- Drives a toy's wheel axle from a vertical spindle.
- Datum: the point where the two axes cross, at 90°.
- Axle: 2.5 mm steel, with a knurl that adds 0.1 mm from 2.9 to 7.3 mm on the gear's side. The gear must hold on it without a screw.
- Mates with a nylon bevel pinion of 20 teeth, module 0.6, 20°, profile shift -0.25. The axle has to turn 20/12 times as fast as the pinion. The pinion and the spindle's end stop 2.5 mm above the axle's centre. The pinion's teeth reach 6.2 mm out from the spindle's axis.
- Two cheeks, 15.8 mm apart and centred on the datum, carry the axle. Nothing else limits its end play.
- Room: radius 4.5 round the axle on the gear's side.
- Worst torque 30 mN·m, when a clutch upstream slips; 222 rpm in normal running, greased.
- Needed: 100,000 a year.

The ratio asks for 12 teeth, with a shift of +0.25 to match the pinion, which also thickens the roots of so small a gear. The teeth run from 3.9 to 6.7 mm from the crossing point, backed by a web 8.6 mm across that just fits the room.

The pinion meets only 2.4 mm of the teeth's length, between 4.2 and 6.2 mm from the crossing point. At 30 mN·m and a mean radius of 3.1 mm there, the teeth carry 9.7 N. That is about 9.7/(2.4 × 0.52 × 0.33) = 24 MPa, easy for acetal, which also runs well against nylon. Injection moulding makes teeth and sleeve in one shot.

A bevel gear must sit at the right depth, and the axle needs a stop. One sleeve does both: it reaches 7.8 mm each way, so gear and axle have 0.2 mm of end play between the cheeks. Under the pinion it is slim enough to pass with over 0.3 mm to spare.

Only the bore from 2.9 mm outward, at 2.48 mm, grips the knurl. The rest opens out and leads the axle in.

The part in CadQuery (millimetres):

```python
"""Crown gear."""

import math
import cadquery as cq

FINE_DRAFT = 0.6
GAP = 0.2  # the sleeve's outer end, beyond the web, is wider than HUB_D by this
KNURL_TIGHT = 0.02  # a bore under its shaft, whose cross knurl adds 0.1
AXLE_D = 2.5
CHEEK_Y = 9.3
CHEEK_T = 1.4
BEVEL_MODULE, PRESSURE_ANGLE, BACKLASH, SHIFT = 0.6, 20, 0.14, 0.25  # the shift goes to the smaller gear of a pair
PINION_TEETH = 20
CROWN_TEETH = 12
HUB_D = 4.4
CROWN_TOE = 3.9
CROWN_BACK = 6.7
CROWN_WEB_D = 8.6
CROWN_WEB_END = 7.5
CROWN_SEAT = 2.9  # the crown gear's bore grips the axle from here outward


def way(angle, length=1):
    return length * math.cos(math.radians(angle)), length * math.sin(math.radians(angle))


def lean(height, draft=FINE_DRAFT):
    return height * math.tan(math.radians(draft))


def turned(profile):
    """Revolves corners (r, z) about Z."""
    return cq.Workplane("XZ").polyline(profile).close().revolve(360, (0, 0, 0), (0, 1, 0))


def peg(d, z0, z1, draft=FINE_DRAFT):
    return turned([(0, z0), (d / 2, z0), (d / 2 - lean(abs(z1 - z0), draft), z1), (0, z1)])


def flank(teeth, shift, module):
    """Radius and half angle, in radians, along an involute tooth from its flared root to its tip."""
    pitch, pressure = module * teeth / 2, math.radians(PRESSURE_ANGLE)
    base, root, tip = pitch * math.cos(pressure), pitch + (shift - 1.25) * module, pitch + (shift + 1) * module
    half = (math.pi / 2 + 2 * shift * math.tan(pressure)) / teeth - BACKLASH / (4 * pitch) + math.tan(pressure) - pressure
    radii = [base + (tip - base) * k / 4 for k in range(5)]
    involute = [(r, half - math.tan(a := math.acos(min(base / r, 1))) + a) for r in radii]
    return [(root, half * base / root)] + involute


def toothed(teeth, side, z, phase=0):
    """A gear's outline at height z from one flank, with a tooth's middle at the bearing phase."""
    root, root_angle = side[0][0], math.degrees(side[0][1])
    pitch = 360 / teeth
    gear = cq.Workplane("XY", origin=(0, 0, z)).moveTo(*way(phase - root_angle, root))
    for k in range(teeth):
        middle = phase + pitch * k
        up, down = ([way(middle + sign * math.degrees(a), r) for r, a in side] for sign in (-1, 1))
        gear = (
            gear.lineTo(*up[1])
            .spline(up[2:], includeCurrent=True)
            .threePointArc(way(middle, side[-1][0]), down[-1])
            .spline(down[-2:0:-1], includeCurrent=True)
            .lineTo(*down[0])
            .threePointArc(way(middle + pitch / 2, root), way(middle + pitch - root_angle, root))
        )
    return gear.close().val()


def bevel_teeth(teeth, mate, shift, toe, back, phase=0):
    """Straight bevel teeth about Z with their apex at the origin, from the spur gear of their back cone."""
    cone, distance = math.atan2(teeth, mate), BEVEL_MODULE * math.hypot(teeth, mate) / 2
    sin, cos = math.sin(cone), math.cos(cone)
    slopes = [(r * cos / (distance / cos - r * sin), a / cos) for r, a in flank(teeth / cos, shift, BEVEL_MODULE)]
    sections = [toothed(teeth, [(slope * z, a) for slope, a in slopes], z, phase) for z in (toe, back)]
    blank = peg(BEVEL_MODULE * (teeth + 2 * (1 + shift) * cos), toe - 1, back + 1, 0)
    return cq.Workplane(obj=cq.Solid.makeLoft(sections, True)).intersect(blank)


def make_crown_gear():
    """Its sleeve reaches from cheek to cheek, so that it sets its own mesh and the axle's end float."""
    end, r = CHEEK_Y - CHEEK_T - 0.1, (AXLE_D - KNURL_TIGHT) / 2
    bore = turned([(0, end), (r, end), (r, CROWN_SEAT), (r + lean(CROWN_SEAT + end), -end), (0, -end)])
    return (
        bevel_teeth(CROWN_TEETH, PINION_TEETH, SHIFT, CROWN_TOE, CROWN_BACK, 180 / CROWN_TEETH)
        .union(peg(CROWN_WEB_D, CROWN_BACK, CROWN_WEB_END, 0))
        .union(peg(HUB_D + GAP, CROWN_WEB_END, end, 0))
        .union(peg(HUB_D, CROWN_TOE + 1, -end))
        .cut(bore)
    )


result = make_crown_gear()
```
